A servo reads its output angle from a disc magnet that turns with a steel shaft above a sensor chip. This part holds the magnet on the shaft. Take the shaft's lower end face as the datum.

- Magnet: 6 mm diameter, 2.5 mm thick, magnetised across its diameter. Its free face lies 2.5 mm below the datum.
- Shaft: bored 10 mm, 7.3 mm deep, with a 0.3 mm chamfer at the mouth. The end face is 11.4 mm across, and a bearing sits just above it.
- The sensor's board is 5.3 mm below the datum; the chip stands on it.
- The shaft must not draw off the magnet's field, and the magnet must run true to the shaft within a few hundredths.
- Turns at up to 55 rpm, with negligible load, in a sealed case.
- 1,000 a year.

The steel shaft would short-circuit the field if it touched the magnet, so the holder is aluminium, which is non-magnetic. It is a small round part, turned from bar.

A 9.96 mm stem, 2.5 mm long, goes into the 10 mm bore with 0.04 mm for adhesive, so it can sit at most 0.02 mm off centre. An 11 mm rim stops against the shaft's end face and sets the height. It stays inside the 11.4 mm face, clear of the bearing.

The magnet's seat is 6.02 mm across and 2.5 mm deep, so the magnet ends flush with the rim. That leaves 2 mm between the magnet and the bore's steel all round. A 5 mm hole runs on through the stem. It leaves a 0.5 mm ledge for the magnet to rest on and lets air out as the stem is bonded in.

CAD program (OpenSCAD, mm):

```openscad
// Magnet cup. Keeps the magnet's field off the steel shaft.
//
// Z runs up from the magnet's free face; the shaft's lower end face is at z = 2.5.

$fn = 96;

LEAD_IN = 0.3;
EDGE = 0.2;
MAGNET_D = 6;
MAGNET_HIGH = 2.5;
CUP_D = 11;
CUP_BORE = 5;
CUP_STEM = 2.5;
CUP_SEAT = 10;
GLUE = 0.04;

eps = 0.01;
stem = CUP_SEAT - GLUE;
top = MAGNET_HIGH + CUP_STEM;

// Revolves a half section of (diameter, z) about Z.
module turned(points) {
    rotate_extrude()
        polygon([for (p = points) [p[0] / 2, p[1]]]);
}

// A flat-bottomed bore up from z = 0, with a lead-in.
module seat(d, depth, lead = LEAD_IN) {
    translate([0, 0, -eps]) {
        cylinder(d = d, h = depth + eps);
        cylinder(r1 = d / 2 + lead + eps, r2 = d / 2, h = lead + eps);
    }
}

difference() {
    turned([
        [0, 0],
        [CUP_D - 2 * EDGE, 0],
        [CUP_D, EDGE],
        [CUP_D, MAGNET_HIGH],
        [stem, MAGNET_HIGH],
        [stem, top - LEAD_IN],
        [stem - 2 * LEAD_IN, top],
        [0, top]
    ]);
    seat(MAGNET_D + GLUE / 2, MAGNET_HIGH, EDGE);
    translate([0, 0, -eps])
        cylinder(d = CUP_BORE, h = top + 2 * eps);
}
```
